The bracket joins a toy robot's head to its body and lets the head nod. Heights are from the nod axis, which runs along x.

**Head:** underside at +21.5. Four sprung pegs, 7.8 mm across, 5.5 long, at radius 40 on the diagonals; their 0.19 mm beads need a ledge 4.3 mm down. A central hub, 26.8 mm across with a 1.4 mm chamfer, reaches down to +11.6, and a 12.4 mm nose to +4. A 2 mm key on the hub, at 225°, reaches radius 17.5 and +13.5; the head must fit one way only.

**Body:** a neck 21.2 mm wide, rounded at 10.5 mm about the axis, on a 2 mm pin with a 3.6 mm head and, under it, a 2.07 mm knurl that must grip one side of the bracket. Its two shoulders lean 33° and lie 5.5 mm from the axis. They end the nod at 33° each way.

Kit pegs at 10 mm pitch should fit too. Load 33 N downwards. 60,000 a year.

Four arms on the diagonals, 10.3 mm wide and 10 high, reach out to the pegs. Each has a second hole 10 mm further in for kit parts. Every hole narrows to a ledge 4.3 mm down and then widens, so the beads spring out behind it.

A square pocket in the middle takes the hub. Walls close three of the four arms towards it, and the key finds room only in the fourth; a wrong try stops 8 mm short.

Two cheeks straddle the neck with about 0.17 mm on each side at the pin, which they carry. Between them hang two skirts that end 5.5 mm above the axis, so they land flat on the neck's shoulders at 33°.

ABS is stiff and moulds accurately. The ledges are cored from below, and two slides form the cheeks' slots and pin holes.

The part in build123d (millimetres):

```python
"""Bracket. Its z = 0 lies 19 mm below the nod axis."""

from math import acos, atan2, cos, degrees, hypot, radians, sin, tan
from build123d import *

FINE_DRAFT = 0.6
LEAD_IN, RIB = 0.3, 1.2
PRESS = 0.06
HOLE_PITCH = 10
SOCKET_BORE = 7.8
DIAGONALS = (45, 135, 225, 315)
HINGE_Z = 19
PEG_R = 40
PEG_LEDGE = 4.3
PEG_BEAD = 0.19
KEY_AT = 225
BRACKET_Z, BRACKET_H, BRACKET_HALF, ARM_W, BRACKET_WALL = 30.5, 10, 15.2, 10.3, 1.6
CHEEK_IN, CHEEK_X, CHEEK_Y, CHEEK_R, CHEEK_EDGE = 10.65, 12.6, 14.7, 8.7, 0.5
CHEEK_SLOT, CHEEK_SEAT, EYE_R = (6, 13.4), 12.1, 3.4  # a sunk slot, open above the eye that holds the hinge pin
SKIRT_LOW, SKIRT_IN, SKIRT_T = 24.5, 10.3, 1.5
POCKET_HALF, WINDOW_R, WINDOW_LAND = 13.8, 12.7, 0.5  # take the head's hub
ROD_HOLE = 2.05
ROD_A = (0, HINGE_Z)


def polar(radius, angle):
    return radius * cos(radians(angle)), radius * sin(radians(angle))


def level(z):
    return Plane.XY.offset(z)


def across(x):
    return Plane.YZ.offset(x)


def outline(points, plane=Plane.XY):
    """A face through the points that looks the way the plane does."""
    points = list(points)
    turn = sum(a[0] * b[1] - a[1] * b[0] for a, b in zip(points, points[1:] + points[:1]))
    with BuildSketch(plane) as sketch:
        Polygon(*(points if turn > 0 else points[::-1]), align=None)
    return sketch.sketch


def discs(diameter, places=((0, 0),), plane=Plane.XY):
    with BuildSketch(plane) as sketch:
        with Locations(*places):
            Circle(diameter / 2)
    return sketch.sketch


def oblongs(width, height, places=((0, 0),), plane=Plane.XY):
    with BuildSketch(plane) as sketch:
        with Locations(*places):
            Rectangle(width, height)
    return sketch.sketch


def tapered(sketch, amount, angle, mode=Mode.ADD):
    """Extrudes with draft: the section narrows on its way, or widens if the angle is negative."""
    solids = []
    for face in sketch.faces():
        way = face.normal_at() * amount
        prism = Solid.extrude(face, way)
        sides = [side for side in prism.faces() if abs(side.normal_at().dot(way)) < 1e-4]
        solids.append(prism.draft(sides, Plane(face.center(), z_dir=way), angle))
    return add(solids, mode=mode)


def lead_in(diameter, plane, way=1):
    """The cone that chamfers the mouth of a hole which runs from the plane that way."""
    with BuildPart() as cone:
        tapered(discs(diameter + 2 * LEAD_IN, plane=plane), way * 1.5 * LEAD_IN, 45)
    return cone.part


def cheek_slot(x, window=False):
    """The long slot in a cheek, or only its open part."""
    width, length = CHEEK_SLOT
    with BuildSketch(across(x)) as sketch:
        with Locations((0, HINGE_Z + (length - width) / 2)):
            SlotOverall(length, width, rotation=90)
        if window:
            with Locations(ROD_A):
                Circle(EYE_R, mode=Mode.SUBTRACT)
    return sketch.sketch


base, top, depth = level(BRACKET_Z), level(BRACKET_Z + BRACKET_H), HINGE_Z - CHEEK_R - 1 - BRACKET_Z
with BuildPart() as yoke:  # two cheeks and the skirts between them
    with BuildSketch(Plane.YZ):
        rise = BRACKET_Z - HINGE_Z
        y, z = polar(CHEEK_R, degrees(atan2(rise, CHEEK_Y) - acos(CHEEK_R / hypot(CHEEK_Y, rise))))
        with BuildLine():
            Polyline((y, HINGE_Z + z), (CHEEK_Y, BRACKET_Z), (-CHEEK_Y, BRACKET_Z), (-y, HINGE_Z + z))
            ThreePointArc((-y, HINGE_Z + z), (0, HINGE_Z - CHEEK_R), (y, HINGE_Z + z))
        make_face()
    extrude(amount=CHEEK_X + 1, both=True)
    tapered(oblongs(2 * CHEEK_X, 4 * BRACKET_HALF, plane=base), depth, FINE_DRAFT, mode=Mode.INTERSECT)
    chamfer([e for f in yoke.faces().sort_by(Axis.X)[:: len(yoke.faces()) - 1] for e in f.edges() if e.center().Z < BRACKET_Z - 1], CHEEK_EDGE)
    between = tapered(oblongs(2 * CHEEK_IN, 4 * BRACKET_HALF, plane=base), depth, -FINE_DRAFT, mode=Mode.PRIVATE)
    skirts = tapered(oblongs(4 * BRACKET_HALF, SKIRT_T, [(0, side * (SKIRT_IN + SKIRT_T / 2)) for side in (1, -1)], level(SKIRT_LOW)), BRACKET_H, -FINE_DRAFT, mode=Mode.PRIVATE)
    add(between - skirts, mode=Mode.SUBTRACT)
    extrude(cheek_slot(0, window=True), CHEEK_X, both=True, mode=Mode.SUBTRACT)
    extrude(discs(ROD_HOLE, [ROD_A], Plane.YZ), CHEEK_X, both=True, mode=Mode.SUBTRACT)
    for side in (1, -1):
        extrude(cheek_slot(side * CHEEK_SEAT), side, mode=Mode.SUBTRACT)
    add(lead_in(ROD_HOLE, across(CHEEK_SEAT).shift_origin((CHEEK_SEAT, *ROD_A)), -1), mode=Mode.SUBTRACT)
with BuildPart() as bracket:
    with BuildSketch(base) as arms:
        Rectangle(2 * BRACKET_HALF, 2 * BRACKET_HALF)
        for angle in DIAGONALS[:2]:
            SlotCenterToCenter(2 * PEG_R, ARM_W, rotation=angle)
    tapered(arms.sketch, BRACKET_H, FINE_DRAFT)
    with BuildSketch(top) as pocket:  # cored from above; takes the head's hub, and walls shut three arms against its key
        Rectangle(2 * POCKET_HALF, 2 * POCKET_HALF)
        for angle in DIAGONALS[:2]:
            Rectangle(2 * (PEG_R - HOLE_PITCH - SOCKET_BORE / 2 - RIB), ARM_W - 2 * BRACKET_WALL, rotation=angle)
        with PolarLocations(POCKET_HALF + BRACKET_WALL / 2, len(DIAGONALS) - 1, KEY_AT + 90, 270):
            Rectangle(BRACKET_WALL, 2 * ARM_W, mode=Mode.SUBTRACT)
    tapered(pocket.sketch, BRACKET_WALL - BRACKET_H, FINE_DRAFT, mode=Mode.SUBTRACT)
    holes = [polar(radius, angle) for angle in DIAGONALS for radius in (PEG_R, PEG_R - HOLE_PITCH)]
    slope, bore, wide = tan(radians(FINE_DRAFT)), SOCKET_BORE / 2, SOCKET_BORE / 2 + PEG_BEAD + PRESS / 2
    mouth_r, under = bore + slope * PEG_LEDGE, PEG_LEDGE + wide - bore
    section = [(0, 0), (mouth_r + LEAD_IN, 0), (mouth_r, -LEAD_IN), (bore, -PEG_LEDGE), (wide, -under), (wide + slope * (BRACKET_H - under), -BRACKET_H), (0, -BRACKET_H)]
    hole = revolve(outline(section, Plane.XZ), Axis.Z, mode=Mode.PRIVATE)
    with Locations(top), Locations(*holes):
        add(hole, mode=Mode.SUBTRACT)
    extrude(discs(2 * WINDOW_R, plane=base), WINDOW_LAND, mode=Mode.SUBTRACT)
    tapered(discs(2 * WINDOW_R, plane=base.offset(WINDOW_LAND)), BRACKET_WALL - WINDOW_LAND, -40, mode=Mode.SUBTRACT)
    add(yoke.part)

result = bracket.part
```
